This gear wheel takes the drive in a small servo's train and hands it to a pinion fixed on top. Heights are from the wheel's lower face, on its own axis.

- Driven by an 11-tooth pinion: module 0.3, 20 degrees, shifted +0.45, 9 mm away, teeth from z = -0.35 to 1.85. The ratio is 49:11.
- A fixed post, 7.4 mm across, stands on the axis and rises to z = 4.75. It holds a 2 mm pin, on which the pinion on top turns; the end of that pinion's stub bears on the post.
- The pinion on top has hard steel teeth from z = 6.8 up. Below them is a stub of the same ten teeth (module 0.4, shift +0.45), turned down to 4.4 mm and ending at z = 4.75. The joint must be permanent.
- Another pinion, 6.5 mm across, turns 9 mm away from z = 1.85 upward.
- Torque at stall: 0.27 N m. Greased.
- 100,000 a year.

The post fills the middle, so the wheel becomes a cup turned over it: a toothed rim at the bottom, a tube, and a 2 mm top that grips the pinion. The 7.9 mm bore clears the post by 0.25 mm a side. The tube is 9.5 mm outside, which leaves a 0.8 mm wall and stays about 1 mm from the neighbouring pinion.

The teeth carry 0.27 / 0.00735 = 37 N on a 1.5 mm face, roughly 250 MPa at the root. I take 16MnCr5, turned and hobbed. The 49 teeth are shifted -0.45 to keep the 9 mm centres, and thinned 0.04 mm for backlash.

The top is broached to the stub's own tooth form, 0.015 mm tight a side, so teeth carry the torque and the press only holds. A hard stub in a hard hub could crack it. Only the rim is hardened; the hub stays soft and yields. A 0.3 mm countersink leads the stub in.

The model, in build123d:

```python
"""Second wheel."""

import math
from build123d import *

STAGE_2 = (0.3, 11, 49, 0.04)
STAGE_3 = (0.4, 10, 35, 0.025)
PRESSURE_ANGLE = 20
SHIFT = 0.45  # plus on the pinions, minus on the wheels
WHEEL_2_H = 1.5
STUB_2_D = 4.4
STUB_PRESS = 0.015  # a side; the hub is left soft, and yields
CUP_D, CUP_BORE_D, CUP_H, CUP_TOP_H = 9.5, 7.9, 6.8, 2  # the cup sits over the fixed post
LEAD_IN = 0.3
UP = (Align.CENTER, Align.CENTER, Align.MIN)


def countersink(d, z, size, up=True):
    """To be turned about z and cut away: a countersink in the mouth at z of a bore of diameter d."""
    depth = -2 * size if up else 2 * size
    with BuildSketch(Plane.XZ) as section:
        Polygon((d / 2 - size, z), (d / 2 + size, z), (d / 2 - size, z + depth), align=None)
    return section.sketch


def tip_d(module, teeth, shift):
    return module * (teeth + 2 + 2 * shift)


def root_d(module, teeth, shift):
    return module * (teeth - 2.5 + 2 * shift)


def tooth_outline(module, teeth, shift=0.0, backlash=0.0, tip=None, inset=0.0):
    """Involute teeth, the first on +x. tip: the diameter that they are turned down to; inset: taken off all round."""
    pressure = math.radians(PRESSURE_ANGLE)
    base = module * teeth / 2 * math.cos(pressure)
    root, top = root_d(module, teeth, shift) / 2 - inset, (tip or tip_d(module, teeth, shift)) / 2 - inset
    thickness = module * (math.pi / 2 + 2 * shift * math.tan(pressure)) - backlash - 2 * inset

    def point(radius, tooth, side):
        roll = math.acos(min(base / radius, 1))
        half = thickness / (module * teeth) + math.tan(pressure) - pressure - math.tan(roll) + roll
        angle = 2 * math.pi * tooth / teeth + side * half
        return radius * math.cos(angle), radius * math.sin(angle)

    radii = (root, (root + top) / 2, top)
    with BuildSketch() as outline:
        with BuildLine():
            for k in range(teeth):
                ThreePointArc(*[point(r, k, -1) for r in radii])
                ThreePointArc(point(top, k, -1), point(top, k, 0), point(top, k, 1))
                ThreePointArc(*[point(r, k, 1) for r in radii[::-1]])
                ThreePointArc(point(root, k, 1), point(root, k + 0.5, 0), point(root, k + 1, -1))
        make_face()
    return outline.sketch


def pinion_teeth(stage, tip=None, inset=0.0, shift=SHIFT):
    return tooth_outline(stage[0], stage[1], shift, tip=tip, inset=inset)


def stub_root_d(stage):
    return root_d(stage[0], stage[1], SHIFT)


def wheel_teeth(stage, tip=None):
    return tooth_outline(stage[0], stage[2], -SHIFT, stage[3], tip)


with BuildPart() as wheel:
    extrude(wheel_teeth(STAGE_2), amount=WHEEL_2_H)
    Cylinder(CUP_D / 2, CUP_H, align=UP)
    Cylinder(CUP_BORE_D / 2, CUP_H - CUP_TOP_H, align=UP, mode=Mode.SUBTRACT)
    extrude(pinion_teeth(STAGE_3, STUB_2_D, STUB_PRESS), amount=CUP_H, mode=Mode.SUBTRACT)
    revolve(countersink(stub_root_d(STAGE_3), CUP_H, LEAD_IN), axis=Axis.Z, mode=Mode.SUBTRACT)

result = wheel.part
```
